- Middle panel of the cover band at each end of a mobile robot's base, between the deck cover and the bumper. The same panel serves front and rear; 100 a year.
- Datum: floor level and the middle of the base, in mm.
- Deck cover above: 3 mm ABS, lower edge at height 398, outer face 424 from the middle and straight across this panel's width. The panel hangs from it and lifts off with it.
- Bumper below: top edge at 287, face 411 out. It stays on the frame.
- Corner panels join at x ±83 and take their section from this one.
- Behind, the frame reaches 375 out. At the front a lidar stands on it, 48 mm across on the centre line; it reaches 397 out from height 444 up, and stays when the deck cover is lifted.
- Takes light knocks from cartons. The printer's chamber is small.

The panel has nothing to hang from but the deck cover's edge, so the joint there matters most. Along the top I leave a ledge 8 mm high and 10 deep. It reaches about 7 mm behind the 3 mm ABS edge, which gives a fillet of adhesive a seat there. Ribs of the same depth, 8 mm wide, run down both ends and give the corner panels a deeper face to bond to than the 4 mm wall.

The lower edge is at 288, a millimetre above the bumper, so the band lifts away with the deck cover and leaves the bumper behind. It can't go straight up all the way: the inside of the front panel's waist is 394 out and would catch the lidar by 3 mm. The cover is lifted 60 mm, moved 5 mm forward, which clears the lidar by 2 mm, and then lifted off. Between the two edges the section tucks in to 398 from the middle and comes out again to a lip at 412. These folds stiffen a wall that would otherwise be a flat strip.

At 166 mm wide it fits the small printer. Printed PA12 is tough enough for knocks and needs no mould. It is painted to match the deck.

The part in build123d (millimetres):

```python
"""Fascia."""

import math
from functools import cache
from build123d import *

LEFT, RIGHT = 1, -1
SIDES = {LEFT: "left", RIGHT: "right"}
BOND = 0.1  # glue line of the covers
WHEELBASE = 520
DECK_Z, BELT_Z, ARCH_Z, FORMED_T, PRINTED_T, CREASE_R = 485, 398, 333, 3, 3, 10
BELT = ((83, 424), (195, 406), (280, 290))  # a quarter of the outline at the crease
FASCIA_X = 164
FASCIA_Z = 288
SKIRT_T, SKIRT_RIB = 4, 8
ADD, CUT, KEEP = Mode.ADD, Mode.SUBTRACT, Mode.INTERSECT
FAR = 600
X, Y, Z = Vector(1, 0, 0), Vector(0, 1, 0), Vector(0, 0, 1)


def mirrored(*half):
    """The corners of an outline that is symmetric about its upright axis."""
    return [*half, *((-c[0], *c[1:]) for c in half[::-1] if c[0])]


def disc(d, *centres):
    with BuildSketch() as s:
        with Locations(*(centres or [(0, 0)])):
            Circle(d / 2)
    return s.sketch


def poly(*corners):
    """An outline through corners (u, v) or (u, v, radius)."""
    area = sum(a[0] * b[1] - a[1] * b[0] for a, b in zip(corners, corners[1:] + corners[:1]))
    with BuildSketch() as s:
        Polygon(*[c[:2] for c in corners[::1 if area > 0 else -1]], align=None)
        for u, v, radius in (c for c in corners if c[2:] and c[2]):
            fillet(s.vertices().sort_by_distance((u, v, 0))[0], radius)
    return s.sketch


def rect(u0, u1, v0, v1, radius=0):
    return poly((u0, v0, radius), (u1, v0, radius), (u1, v1, radius), (u0, v1, radius))


def pad(along, a, b, *outlines, mode=ADD):
    """Extrudes outlines from a to b along "x" (drawn in y, z), "y" (in x, z), "z", or the z of a location."""
    if isinstance(along, str):
        plane, way = {"x": (Plane.YZ.offset(min(a, b)), X), "y": (Plane.XZ.offset(-min(a, b)), Y), "z": (Plane.XY.offset(min(a, b)), Z)}[along]
    else:
        plane, way = Plane(along).offset(min(a, b)), Plane(along).z_dir
    with BuildSketch(plane) as s:
        for outline in outlines:
            add(outline)
    extrude(s.sketch, amount=abs(b - a), dir=way, mode=mode)


def pocket(along, a, b, *outlines):
    pad(along, a, b, *outlines, mode=CUT)


def faceted(facets, inside, wall):
    """A convex body with rounded creases, symmetric about x = 0. Each facet is given by three points."""
    core = Solid.make_box(2 * FAR, 2 * FAR, 2 * FAR, Plane(Vector(inside) - Vector(FAR, FAR, FAR)))
    for facet in facets:
        for side in (1, -1):
            a, b, c = (Vector(side * x, y, z) for x, y, z in facet)
            out = (b - a).cross(c - a).normalized()
            out *= math.copysign(1, out.dot(a - Vector(inside)))
            if side > 0 or abs(out.X) > 1e-6:
                core = core.split(Plane(a - out * CREASE_R, z_dir=out), Keep.BOTTOM)
    return core.offset_3d(None, CREASE_R - wall, kind=Kind.ARC)


@cache
def deck_skin(wall=0):
    """The deck with its square shoulders over the front steering drives, and the hood before them."""
    (nose_x, nose_y), (corner_x, corner_y), (side_x, side_y) = BELT
    level = lambda z: ((0, 0, z), (1, 0, z), (0, 1, z))
    nose, corner, shoulder = (nose_x, -nose_y, BELT_Z), (corner_x, -corner_y, BELT_Z), (side_x, -side_y, BELT_Z)
    tail, heel, hip = (nose_x, nose_y, BELT_Z), (corner_x, corner_y, BELT_Z), (side_x, side_y, BELT_Z)
    brow = (49, -405, DECK_Z)
    shared = [level(DECK_Z), level(BELT_Z - 30)]
    deck = [(shoulder, hip, (272, 0, DECK_Z)), (shoulder, corner, (272, -284, DECK_Z)), ((0, -322, BELT_Z), (1, -322, BELT_Z), (0, -308, DECK_Z)),
            (hip, heel, (250, 190, DECK_Z)), (heel, tail, (60, 352, DECK_Z)), (tail, (0, nose_y, BELT_Z), (0, 352, DECK_Z)),
            ((272, -240, DECK_Z), (278, side_y, 420), (238, 200, DECK_Z))]
    hood = [(nose, (0, -nose_y, BELT_Z), brow), (nose, corner, brow), (corner, (side_x - 8, -side_y, BELT_Z), (150, -320, DECK_Z)),
            ((0, -200, 0), (1, -200, 0), (0, -200, 1)), ((262, 0, BELT_Z), (262, 1, BELT_Z), (200, 0, DECK_Z))]
    with BuildPart() as p:
        add(faceted(shared + deck, (0, 0, 440), wall))
        add(faceted(shared + hood, (0, -300, 440), wall))
    return p.part


@cache
def skirt_skin(wall=0):
    """The band under the deck's crease. It tucks in at the sides; at the ends it has a waist and a lip."""
    with BuildPart() as p:
        for z, side, end in ((282, 10, 21), (306, 8, 12), (336, 5, 26), (374, 2, 12), (BELT_Z - BOND, 0, 0)):
            quarter = [(x - (side + wall) * share, y - end * (1 - share ** 2) - wall * (1 - 0.7 * share ** 2)) for (x, y), share in zip(BELT, (0, 0.5, 1))]
            with BuildSketch(Plane.XY.offset(z)):
                add(poly(*mirrored(*((x, -y) for x, y in quarter), *quarter[::-1])))
        loft(ruled=True)
    return p.part


@cache
def skirt():
    """The band, with a rib at each parting of its ends, and the ledge and the side tongues that are bonded to the deck cover."""
    with BuildPart() as tongue:
        add(deck_skin(FORMED_T + BOND))
        add(deck_skin(FORMED_T + PRINTED_T), mode=CUT)
        pad("z", BELT_Z - 1, BELT_Z + 12, rect(-FAR, FAR, -WHEELBASE / 2, WHEELBASE / 2), mode=KEEP)
    with BuildPart() as room:
        add(skirt_skin(SKIRT_T))
        pocket("z", BELT_Z - SKIRT_RIB, BELT_Z, disc(2 * FAR))
        pocket("z", 0, BELT_Z, *(rect(side * x - SKIRT_RIB, side * x + SKIRT_RIB, -FAR, FAR) for x in (BELT[0][0], FASCIA_X) for side in SIDES))
        add(skirt_skin(10))
    with BuildPart() as p:
        add(skirt_skin())
        add(room.part, mode=CUT)
        add(tongue.part)
        pocket("x", -FAR, FAR, poly(*mirrored((440, 200), (440, FASCIA_Z), (368, FASCIA_Z), (225, ARCH_Z, 60))))
    return p.part


with BuildPart() as p:
    add(skirt())
    pad("z", 0, FAR, rect(-BELT[0][0], BELT[0][0], -FAR, 0), mode=KEEP)

result = p.part
```
